A toy figure's left forearm is a shell in two halves that swivels on a peg under the upper arm and takes hold of an upright grip. This is the half toward the body.

Datum: the swivel axis and a level plane 0.7 mm below the upper arm's underside. The joint plane is upright and holds the axis.
- Peg 14 mm. An O-ring 1.5 mm thick lies in an 11.7 groove, 8.5 below the datum. A 16.6 flange follows from 9.95 to 14.7, with a lug at the back, 8 wide, reaching 12 from the axis.
- Swing toward the body: 14°, then a firm stop. A 5 N push at the hand, 65 ahead of the axis, puts 30 N on it.
- Grip post: 10 × 12.3 mm, 59 to 71 ahead of the axis and 20 to 30 toward the body, clear from 1.5 to 33.5 below the datum.
- Outer half: 5.3 bosses enter by 1.5 mm, on the axis 24.5 down and 38 ahead 16.5 down. Its edge can carry a tongue.
- The hand shows four fingers and a thumb.
- 100,000 a year.

The peg must turn with friction and not pull out. A web 2.2 mm thick with half of a 14.2 mm bore presses on the O-ring, squeezing it 0.25 mm all round, and the flange is trapped beneath it. A 2.8 mm rib under the web meets the lug after 14°. It is joined to the web above, so the 30 N does not fall on a free-standing rib.

The hand is 25 mm high, so it fits the 32 mm of clear post. It is C-shaped and open toward the body, 19 mm long and about 12 mm deep, so the post enters as the arm swings in. The palm meets the post at about 13°, so the stop at 14° works only when the hand is empty. Three grooves mark the fingers.

This is an injection-moulded ABS shell with 1.5 mm walls, drawn square to the joint. The thumb stands above the fist, where the core could not reach. I open a window at its root, which a tongue on the outer half can close. The screws sit in wells on this side, out of view.

CAD program (CadQuery, mm):

```python
"""Left forearm inner. The brief's datum lies at x = 77, y = 0, z = 154.5; -y is ahead, -x toward the body, z up."""

import math
import cadquery as cq

WALL = 1.5
SLIGHT = 0.6
BOSS_D, CLEAR_D, WELL_D = 5.3, 2.9, 5.4  # for 2.6 tapping screws
SPIGOT, SEAT = 1.5, 3.3  # a boss enters its well by SPIGOT; the screw's head lies SEAT behind the seam
ELBOW_X = 77
ELBOW_Z = 138
ELBOW_R = 16.5
PEG_D = 14
FLANGE_END = 6.3
LUG_R = 12
LUG_W = 8
STOP_T = 2.8
SADDLE = 8.5
SWIVEL_RANGE = (-14, 30)
FOREARM_SCREWS = [(0, 130), (-38, ELBOW_Z)]
BARREL_ROWS = [(-50, 17.5, 13.5, 19.5), (-33, 20.5, 16.5, 21.5), (-18, 18.5, 15.5, 20), (-2, 11.5, 11.5, 14.5)]  # y, reach inward and outward, half height
CUFF_Y, CUFF_R = -49, 1.2
FIST_Z, FIST_H, FINGERS = 126, 25, 4
FIST_PLAN = [(62.5, -83.3), (ELBOW_X, -83.8), (79.9, -83.7), (85.5, -74), (87.5, -56), (87.5, -44), (62, -44), (61, -57.5), (73, -58), (73, -77.3), (62.5, -78)]
THUMB_X, THUMB = (68.5, 60), [(-57, 150), (-57, 161), (-55.5, 165), (-51.5, 165), (-50, 158), (-50, 150)]


def rect(a0, a1, b0, b1):
    return [(a0, b0), (a1, b0), (a1, b1), (a0, b1)]


def polar(r, angle, about=(0, 0)):
    return about[0] + r * math.cos(math.radians(angle)), about[1] + r * math.sin(math.radians(angle))


def inset(outline, by):
    """The outline with every side moved inward."""
    corners = [complex(*p) for p in outline]
    turn = math.copysign(1, sum((p.conjugate() * q).imag for p, q in zip(corners, corners[1:] + corners[:1])))
    normals = [1j * turn * (q - p) / abs(q - p) for p, q in zip(corners, corners[1:] + corners[:1])]
    moved = [p + by * (m + n) / (1 + (m.conjugate() * n).real) for p, m, n in zip(corners, normals[-1:] + normals, normals)]
    return [(p.real, p.imag) for p in moved]


def slab(plane, outline, start, end, draft=SLIGHT):
    """A drafted extrusion: the outline lies at start and shrinks toward end; a negative draft lets it grow."""
    frame = cq.Plane.named(plane)
    shrunk = inset(outline, abs(end - start) * math.tan(math.radians(draft)))
    low = [frame.toWorldCoords((a, b, start)) for a, b in outline]
    high = [frame.toWorldCoords((a, b, end)) for a, b in shrunk]
    sides = [[low[k - 1], low[k], high[k], high[k - 1]] for k in range(len(low))]
    faces = [cq.Face.makeFromWires(cq.Wire.makePolygon(o, close=True)) for o in (low, high, *sides)]
    return cq.Workplane(obj=cq.Solid.makeSolid(cq.Shell.makeShell(faces)))


def turned(at, profile):
    """A revolve of corners (radius, x) about an axis along x."""
    return (
        cq.Workplane("XY", origin=(0, *at))
        .polyline([(x, r) for r, x in profile])
        .close()
        .revolve(360, (0, 0, 0), (1, 0, 0))
    )


def well(at, reach=25):
    """The tube down which a screw reaches the seam."""
    r = (WELL_D + 2.6) / 2
    foot = r + reach * math.tan(math.radians(SLIGHT))
    return turned(at, [(0, ELBOW_X), (r, ELBOW_X), (foot, ELBOW_X - reach), (0, ELBOW_X - reach)])


def well_bore(at, reach=55):
    steps = [(0, -1), (BOSS_D / 2 + 0.4, -1), (BOSS_D / 2 + 0.4, 0), (BOSS_D / 2 + 0.1, 0.3), (BOSS_D / 2 + 0.1, SPIGOT), (CLEAR_D / 2, SPIGOT), (CLEAR_D / 2, SEAT), (WELL_D / 2, SEAT), (WELL_D / 2 + reach / 95, reach), (0, reach)]
    return turned(at, [(r, ELBOW_X - h) for r, h in steps])


def forearm_skin(wall=0):
    def section(y, inward, outward, half):
        ends = [cq.Vector(ELBOW_X, y, ELBOW_Z + s * (half - wall)) for s in (1, -1)]
        return cq.Wire.assembleEdges([
            cq.Edge.makeBezier([ends[0], *(p + cq.Vector(4 / 3 * reach, 0, z) for p, z in zip(ends, (-0.5, 0.5))), ends[1]])
            for reach in (wall - inward, outward - wall)
        ])

    r, reach = ELBOW_R - wall, 13.5 - wall
    elbow = turned((0, ELBOW_Z), [(0, ELBOW_X - reach), (r - 2.5, ELBOW_X - reach), (r - 0.3, ELBOW_X - reach + 2.5), (r, ELBOW_X), (r - 0.3, ELBOW_X + reach - 2.5), (r - 2.5, ELBOW_X + reach), (0, ELBOW_X + reach)])
    cuff = (
        cq.Workplane("XY", origin=(0, 0, 100))
        .polyline([(50, CUFF_Y + wall + 0.3), (ELBOW_X, CUFF_Y + wall), (104, CUFF_Y + wall + 0.3), (104, 9), (50, 9)])
        .close()
        .extrude(70)
    )
    barrel = cq.Workplane(obj=cq.Solid.makeLoft([section(*row) for row in BARREL_ROWS])).intersect(cuff)
    if not wall:
        barrel = barrel.edges().filter(lambda e: e.Center().y < CUFF_Y + 1 and e.geomType() != "LINE").fillet(CUFF_R)
    return barrel.union(elbow)


def fist_skin(wall=0):
    """Four fingers curled round the grip's room."""
    lean = 0.4  # knuckles and finger tips lean in for draft
    height = [(60, FIST_Z + wall + lean), (ELBOW_X, FIST_Z + wall), (90, FIST_Z + wall + lean), (90, FIST_Z + FIST_H - wall - lean), (ELBOW_X, FIST_Z + FIST_H - wall), (60, FIST_Z + FIST_H - wall - lean)]
    plan = cq.Workplane("XY", origin=(0, 0, FIST_Z - 1)).polyline(inset(FIST_PLAN, wall)).close().extrude(FIST_H + 2)
    return plan.intersect(cq.Workplane("XZ", origin=(0, -40, 0)).polyline(height).close().extrude(50))


def lug_stop(angle):
    """Where the corner of a peg's lug lies at that angle: along the seam, and how far from it."""
    return polar(LUG_W / 2, abs(angle) + 90, polar(LUG_R, abs(angle)))


def rib(y0, y1, z0, z1, start=0):
    return slab("YZ", rect(y0, y1, z0, z1), ELBOW_X - start, ELBOW_X - 22, -0.5)


def groove(z):
    ring = cq.Workplane("XY").box(40, 17, 1).translate((75, -81.5, z))
    for way in (1, -1):
        ring = ring.cut(slab("XY", inset(FIST_PLAN, 0.4), z, z + way * 0.6, -45))
    return ring


top, fist_top = ELBOW_Z + ELBOW_R, FIST_Z + FIST_H
behind, stop = lug_stop(SWIVEL_RANGE[0])
window = rect(THUMB[0][0], THUMB[-1][0], fist_top - 3, fist_top + 1)

inside = rib(-16, 16, top - SADDLE - 1.1, top - SADDLE + 1.1)
inside = inside.union(rib(behind - STOP_T / 2, behind + STOP_T / 2, top - SADDLE - FLANGE_END, top - SADDLE - 1, stop))
for at in FOREARM_SCREWS:
    inside = inside.union(well(at))

forearm = forearm_skin().union(fist_skin())
for k in range(1, FINGERS):
    forearm = forearm.cut(groove(FIST_Z + k * FIST_H / FINGERS))

# all that lies beyond the seam goes with the hollow
beyond = cq.Workplane("YZ", origin=(ELBOW_X, 0, 0)).rect(800, 800).extrude(400)
forearm = forearm.cut(forearm_skin(WALL)).cut(fist_skin(WALL)).cut(beyond)

forearm = forearm.union(forearm_skin(WALL / 2).intersect(inside))
for at in FOREARM_SCREWS:
    forearm = forearm.cut(well_bore(at))
forearm = forearm.cut(
    cq.Workplane("XY", origin=(ELBOW_X, 0, top - SADDLE - 2)).circle((PEG_D + 0.2) / 2).extrude(SADDLE + 5)
)

# the core reaches the thumb through a window, which a tongue on the outer half closes
forearm = forearm.cut(slab("YZ", inset(window, -0.05), THUMB_X[0], ELBOW_X + 1, -SLIGHT))
forearm = forearm.union(slab("YZ", THUMB, *THUMB_X))
forearm = forearm.cut(slab("YZ", inset([(y, max(z, fist_top)) for y, z in THUMB], WALL), THUMB_X[1] - 0.1, THUMB_X[0] - WALL))

result = forearm
```
